- Place in the product: inside an exercise bike's fan, where a sliding ring turns each blade about its own axis. One link joins ring to blade.
- Datum: the blade's axis, seen along it.
- Blade end: a 6 mm pin, 20 mm from the axis, swings from 35 degrees below level to 35 degrees above.
- Ring end: a shoulder screw, 7 mm across and 3 mm long, 18 mm to the side. It slides from 55.4 to 32.5 mm below the datum.
- Room: 3 mm between the hub's flat and the end of the blade's carrier. The blade's bush has a flange of 10 mm radius.
- Load: 1,300 N, if one blade sticks at the lightest setting and takes the whole push of the lever: 100 N at the knob, which the linkage multiplies nearly 13 times there.
- Dry and dusty, turning at about 1,000 rpm.
- 12,000 a year, four to a bike.

The pin and the screw set the holes 44 mm apart. At both ends of the travel the link then stands nearly in line with the slide, so little of the push goes sideways.

Thickness comes from the 3 mm gap: 2.5 mm leaves a little air on each face and lets the shoulder screw tighten without pinching. Width comes from the bush. With the blade fully turned, the link's centre line passes 16.8 mm from the axis, so a 12 mm width clears the flange by 0.8 mm.

What remains is strong enough in mild steel. Beside the larger hole the section is (12 − 7.1) × 2.5 = 12 mm², and 1,300 N gives 106 MPa, under half the steel's yield of 235 MPa.

A flat shape with round ends is laser-cut. The holes are reamed to 6.1 and 7.1 mm, because play here lets the blades stand at different angles. Tumbling and zinc plating finish it.

The model, in CadQuery:

```python
"""Link. The origin is the centre of the blade pin's hole, not the blade's axis; x runs to the ring's screw and z through the thickness."""

import cadquery as cq

LINK, LINK_T = 44, 2.5

result = (
    cq.Workplane("XY")
    .center(LINK / 2, 0)
    .slot2D(LINK + 12, 12)
    .extrude(LINK_T)
    .cut(cq.Workplane("XY").circle(6.1 / 2).extrude(LINK_T))
    .cut(cq.Workplane("XY").center(LINK, 0).circle(7.1 / 2).extrude(LINK_T))
)
```
